On the left side of our floor track, a profile rail must lie straight on a rolled steel tube that is not straight. Please design what goes between them, for one bed section of 2,000 mm.

Datum: the rail's centreline and the tube's top. The top reaches 65 mm inward and 55 mm outward of the centreline. The rail's base lies 25 mm above it. The rail is 34 mm wide, with M8 screws every 80 mm, the first 20 mm from the section's end. It is set parallel to the master rail on the other side, so it needs a few tenths of sideways adjustment, then a firm hold.

Guide blocks pass over: within 50 mm of the centreline nothing may stand higher than 7.5 mm above the rail's base. A block presses down with up to 13 kN and lifts with 6. Neighbouring sections meet end to end on this part, and that sets the bed's length. Yearly need: 600.

Straightness has to be made after welding, because welding bends the tube. So this is an S235 flat bar, 70 × 30 mm, welded on first and milled afterwards. The cutter takes the ledge down to 25 mm and leaves a shoulder 5 mm high on the outer side, below the passing blocks.

The shoulder stands 17.5 mm from the centreline, 0.5 mm clear of the rail, which is the room for setting it parallel. Nine M6 threads along the inner side take eccentric clamp screws that push the rail across. Twenty-five M8 threads, 16 mm deep, hold it down; the 25 mm ledge is thick enough to keep them blind.

The ends are milled too, exactly 2,000 mm apart. Below a height of 10 mm each end leans back by 6°, so only the milled upper faces touch the next section and the raw lower edge cannot hold them apart.

The part in CadQuery (millimetres):

```python
"""Rail seat, left side."""

import math
import cadquery as cq

PITCH = {3: 0.5, 4: 0.7, 5: 0.8, 6: 1, 8: 1.25, 10: 1.5, 12: 1.75, 16: 2, 20: 2.5}  # ISO 261 coarse
TAP_DRILL = {size: round(size - pitch, 1) for size, pitch in PITCH.items()}
SECTION = 2000
BEAM_H = 200
BEAM_Z = 60
BEAM_TOP = BEAM_Z + BEAM_H
RAIL_Z = 285
RAIL_W = 34
RAIL_PITCH = 80
RAIL_FIRST = 20
SEAT_L, SEAT_T = SECTION, 30
SEAT_FOOT, SEAT_UNDERCUT = 10, 6  # below this height each end is sawn back at this angle, so that only milled faces butt
RAIL_SHOULDER = {1: RAIL_W / 2, -1: RAIL_W / 2 + 0.5}
SEAT_OUT = 34
RAIL_SEAT_W = 70
RAIL_LEDGE = RAIL_Z - BEAM_TOP
SEAT_RAIL_HOLES = [(0, y) for y in range(RAIL_FIRST, SEAT_L, RAIL_PITCH)]
CLAMP_HEAD = 11
SEAT_CLAMP_HOLES = [(-(RAIL_W + CLAMP_HEAD) / 2, y) for y in range(80, SEAT_L, 220)]
SEAT_THREAD = {8: 16, 6: 14, 4: 10}  # tapped depths


def handed(side, points):
    return [(side * x, y) for x, y in points]


def tapped(size, depth, z, points):
    """Blind threads that go down from the level z, drilled two pitches deeper."""
    drill = TAP_DRILL[size]
    drilled = depth + 2 * PITCH[size]
    tool = (
        cq.Workplane("XZ")
        .polyline([
            (0, 0),
            (size / 2, 0),
            (size / 2, -depth),
            (drill / 2, -depth),
            (drill / 2, -drilled),
            (0, -drilled - 0.3 * drill),  # the drill's point
        ])
        .close()
        .revolve(360, (0, 0), (0, 1))
        .val()
    )
    return (
        cq.Workplane("XY", origin=(0, 0, z))
        .pushPoints(points)
        .eachpoint(lambda loc: tool.moved(loc), useLocalCoordinates=True)
    )


side = -1
width = RAIL_SEAT_W

inner, shoulder = SEAT_OUT - width, RAIL_SHOULDER[side]
part = (
    cq.Workplane("XZ")
    .polyline(handed(side, [
        (inner, 0),
        (SEAT_OUT, 0),
        (SEAT_OUT, SEAT_T),
        (shoulder, SEAT_T),
        (shoulder, RAIL_LEDGE),
        (inner, RAIL_LEDGE),
    ]))
    .close()
    .extrude(-SEAT_L)
)

for end, way in ((0, 1), (SEAT_L, -1)):
    undercut = (
        cq.Workplane("YZ")
        .polyline([(end, 0), (end, SEAT_FOOT), (end + way * SEAT_FOOT * math.tan(math.radians(SEAT_UNDERCUT)), 0)])
        .close()
        .extrude(width, both=True)
    )
    part = part.cut(undercut)

part = part.cut(tapped(8, SEAT_THREAD[8], RAIL_LEDGE, SEAT_RAIL_HOLES))
part = part.cut(tapped(6, SEAT_THREAD[6], RAIL_LEDGE, handed(side, SEAT_CLAMP_HOLES)))

result = part
```
